- Job: turns a robot's tool drive through a right angle at 1:1. Two of these gears mesh as a pair.
- Datum: the point where both shaft axes cross; z runs along this gear's shaft.
- Shaft: 20 mm involute spline, module 0.5, 38 teeth, 20° pressure angle, full from z = 19 to at least 28; behind z = 36 a ground seat of 20.000 to 20.014 mm.
- Bearing: the inner ring of a 20 × 42 mm ball bearing begins at z = 41 and may be touched only up to 27 mm diameter.
- Room: 29 mm radius round the shaft; behind z = 33 only 21 mm, as one of these gears reaches into a larger gear's bore.
- Load: 60 N m at starts, up to 2,340 rpm, in either direction, in grease.
- Meshing is adjusted by shims elsewhere.
- Yearly need: 6,000.

Within a 29 mm radius I choose 20 teeth of module 2.5: pitch diameter 50 mm, and 53.5 mm over the tips. Straight teeth are simple to mill. At 2,340 rpm the pitch circle runs at 6.1 m/s, above the 5 m/s usual for straight teeth as cut, so the gears are lapped in pairs after hardening and stay paired.

With a 10 mm face the mean pitch radius is 21.5 mm, so the tooth force is 60 / 0.0215 = 2,800 N. Root bending comes to roughly 370 MPa. That calls for a hardened case on a tough core, hence 16MnCr5.

Spline and centring are kept apart. The broached spline, about 15 mm long, meets the shaft's teeth over at least 8 mm and takes the torque. A ground land of 19.98 mm from z = 35 to 41 presses onto the shaft's seat with 0.020 to 0.034 mm of interference; it centres the gear and keeps it in place without a screw in the crowded middle.

The hub is 31 mm across. Its last millimetre narrows to 27 mm, so it bears on the inner ring and clears the rest of the bearing.

The part in build123d (millimetres):

```python
"""Small bevel gear."""

import math
from collections import namedtuple
from functools import cache
from build123d import *

Z = Vector(0, 0, 1)
Drilling = namedtuple("Drilling", "at d depth kind pitch", defaults=(0,))  # at: the mouth; kind: clear, flat, sink (to the drill's point), tap, tap through, ream, slot (along x)
Mitre = namedtuple("Mitre", "module teeth face hub back bore recess floor land")  # back, floor, land: from the apex; the spline ends at the land
Spline = namedtuple("Spline", "module teeth tips neck run_out")  # the hob runs out in a neck


def up(z, spin=0):
    return Pos(0, 0, z) * Rot(0, 0, spin)


SPLINES = {20: Spline(0.5, 38, 19.8, 17.6, 7), **{d: Spline(1, d - 2, d - 0.4, d - 4.7, 10) for d in (24, 40, 50)}}  # involute, after DIN 5480, with the gear hob's tooth
BACKLASH = 0.05
TIGHT = 0.02
POINT = 0.3  # length of a drill's point, in diameters
FLOOR = Location()
SMALL_MITRE = Mitre(2.5, 20, 10, 31, 41, 20, 0, 0, 35)
SLOT_FLOAT = 1


def outline(corners):
    """A polygon; a third number rounds its corner."""
    area = sum(a[0] * b[1] - a[1] * b[0] for a, b in zip(corners, [*corners[1:], corners[0]]))
    with BuildSketch() as sketch:
        Polygon(*[corner[:2] for corner in corners[::1 if area > 0 else -1]], align=None)
        for x, y, radius in (corner for corner in corners if len(corner) == 3):
            fillet(sketch.vertices().sort_by_distance((x, y, 0))[0], radius)
    return sketch.face()


def turned(profile, at=FLOOR, mode=Mode.ADD):
    """Revolves a profile of (radius, z) about the z axis of a place."""
    return revolve(at * Plane.XZ.location * outline(profile), at.z_axis, mode=mode)


def block(face, start, end, at=FLOOR, taper=0, edge=0, foot=0, mode=Mode.ADD):
    """Extrudes a face along the z axis of a place; edge and foot round its far and near rims."""
    with BuildPart() as part:
        extrude(face, abs(end - start), dir=Z, taper=taper)
        for radius, rim in ((edge, -1), (foot, 0)):
            if radius:
                fillet(part.faces().sort_by(Axis.Z)[rim].edges(), radius)
    solid = part.part if end > start else part.part.mirror(Plane.XY)
    return add(at * up(start) * solid, mode=mode)


def drill_size(hole):
    return round(hole.d - hole.pitch + 0.01, 1) if hole.kind != "ream" else hole.d - (0.2 if hole.d <= 13 else 0.5)


def drill_depth(hole):
    """How deep the full diameter of the drill goes."""
    return hole.depth + {"tap": 2 * hole.pitch, "ream": 1, "flat": 0, "sink": 0}.get(hole.kind, 0.5)


@cache
def hole_shape(d, depth, kind, pitch):
    hole = Drilling(None, d, depth, kind, pitch)
    core, deep = drill_size(hole), drill_depth(hole)
    point = [(core / 2, -deep), (0, -deep - POINT * core)]
    end = {"tap": [(d / 2, -depth), (core / 2, -depth), *point], "ream": [(d / 2, -deep), *point], "sink": point}.get(kind, [(d / 2, -deep), (0, -deep)])
    with BuildPart() as part:
        if kind == "slot":
            with BuildSketch(Plane.XY.offset(-depth)):
                SlotCenterToCenter(2 * SLOT_FLOAT, d)
            extrude(amount=deep)
        else:
            turned([(0, 0.5), (d / 2, 0.5), *end])
    return part.solid()


def drill(holes, frame=FLOOR):
    """Cuts holes, given in the product's frame, into a piece that stands at frame."""
    for flat in (True, False):
        tools = [frame.inverse() * hole.at * hole_shape(*hole[1:]) for hole in holes if (hole.kind == "flat") == flat]
        if tools:
            add(tools, mode=Mode.SUBTRACT)


Round = namedtuple("Round", "outer inner")  # two runs of (radius, z), both with z rising


def stepped(steps, side=1, edge=0.5):
    """A run through steps of (diameter, from, to), with its free edges chamfered; side is -1 in a bore."""
    run = []
    for k, (d, start, end) in enumerate(steps):
        r = d / 2
        first, last = (min(edge, side * (d - steps[n][0]) / 2) if 0 <= n < len(steps) else edge for n in (k - 1, k + 1))
        run += [(r - side * first, start), (r, start + first)] if first > 0.1 and d else [(r, start)]
        run += [(r, end - last), (r - side * last, end)] if last > 0.1 and d else [(r, end)]
    return [point for k, point in enumerate(run) if k == 0 or math.dist(point, run[k - 1]) > 1e-6]


def round_piece(shape, holes=(), frame=FLOOR):
    inner = shape.inner or [(0, shape.outer[0][1]), (0, shape.outer[-1][1])]
    with BuildPart() as part:
        turned([*shape.outer, *reversed(inner)], up(0, 7))
        drill(holes, frame)
    return part.part


def half_tooth(module, teeth, r, backlash=BACKLASH):
    """Half the angle that a 20 degree involute tooth spans at a radius."""
    pitch_r, pressure = module * teeth / 2, math.radians(20)
    roll = math.acos(min(pitch_r * math.cos(pressure) / r, 1))
    return (math.pi * module / 2 - backlash) / (2 * pitch_r) + math.tan(pressure) - pressure - math.tan(roll) + roll


def toothed_face(module, teeth, backlash=BACKLASH):
    pitch_r, step = module * teeth / 2, 2 * math.pi / teeth
    root, tip = pitch_r - 1.25 * module, pitch_r + module
    start = max(root, pitch_r * math.cos(math.radians(20)))

    def point(r, tooth, side):
        angle = tooth * step + side * half_tooth(module, teeth, r, backlash)
        return Vector(r * math.cos(angle), r * math.sin(angle))

    edges = []
    for k in range(teeth):
        for side in (-1, 1):
            edges.append(Edge.make_three_point_arc(*(point(r, k, side) for r in (start, (start + tip) / 2, tip))))
            if start > root:
                edges.append(Edge.make_line(point(root, k, side), point(start, k, side)))
        edges += [Edge.make_line(point(tip, k, -1), point(tip, k, 1)), Edge.make_line(point(root, k, 1), point(root, k + 1, -1))]
    return Face(Wire(edges))


def spline_bore(d):
    return d - 4 * SPLINES[d].module


def spline_face(d, play=0):
    return toothed_face(SPLINES[d].module, SPLINES[d].teeth, play)


def hub_spline(d, start, end):
    block(spline_face(d), start, end, mode=Mode.SUBTRACT)


def mitre_point(gear, above, scale=1):
    """(radius, z) of a point so far above the pitch cone at the heel, drawn in toward the apex by scale."""
    heel = gear.module * gear.teeth / 2
    return (heel + above / math.sqrt(2)) * scale, (heel - above / math.sqrt(2)) * scale


def mitre_toe(gear):
    return 1 - gear.face / (gear.module * gear.teeth / math.sqrt(2))


def mitre_flank(gear):
    """Root, middle and top of one side of a tooth gap at the heel: (across, above the pitch cone)."""
    teeth = gear.teeth * math.sqrt(2)
    pitch_r = gear.module * teeth / 2
    spots = [(r, math.pi / teeth - half_tooth(gear.module, teeth, r)) for r in (pitch_r + k * gear.module for k in (-1.25, 0, 1.25))]
    return [(r * math.sin(angle), r * math.cos(angle) - pitch_r) for r, angle in spots]


def mitre_blank(gear):
    toe, under = mitre_toe(gear), -1.6 * gear.module
    nose, heel = mitre_point(gear, under, toe), mitre_point(gear, under)
    outer = [mitre_point(gear, gear.module, toe), mitre_point(gear, gear.module), heel, *stepped([(gear.hub, heel[1], gear.back - 1)])[1:], (gear.bore / 2 + 3.5, gear.back - 1), (gear.bore / 2 + 3.5, gear.back)]
    outer[3] = (gear.hub / 2, heel[1])
    spline = (spline_bore(gear.bore), gear.floor or nose[1], gear.land)
    bore = [(gear.recess - TIGHT, nose[1], gear.floor), spline, (gear.bore - 2 * TIGHT, gear.land, gear.back)] if gear.recess else [spline, (gear.bore - TIGHT, gear.land, gear.back)]
    return Round(outer, [(outer[0][0] - 0.4, outer[0][1]), (nose[0] - 0.4, nose[1]), *stepped(bore, -1)])


gear = SMALL_MITRE

def gap(scale):
    left, right = ([Vector(mitre_point(gear, above, scale)[0], side * across * scale, mitre_point(gear, above, scale)[1]) for across, above in mitre_flank(gear)] for side in (1, -1))
    return Wire([Edge.make_three_point_arc(*left), Edge.make_line(left[2], right[2]), Edge.make_three_point_arc(*right[::-1]), Edge.make_line(right[0], left[0])])

cutter = Solid.make_loft([gap(mitre_toe(gear) - 0.04), gap(1.04)], ruled=True)
with BuildPart() as part:
    add(round_piece(mitre_blank(gear)))
    with PolarLocations(0, gear.teeth, 180 / gear.teeth):
        add(cutter, mode=Mode.SUBTRACT)
    hub_spline(gear.bore, 0, gear.land)

result = part.part
```
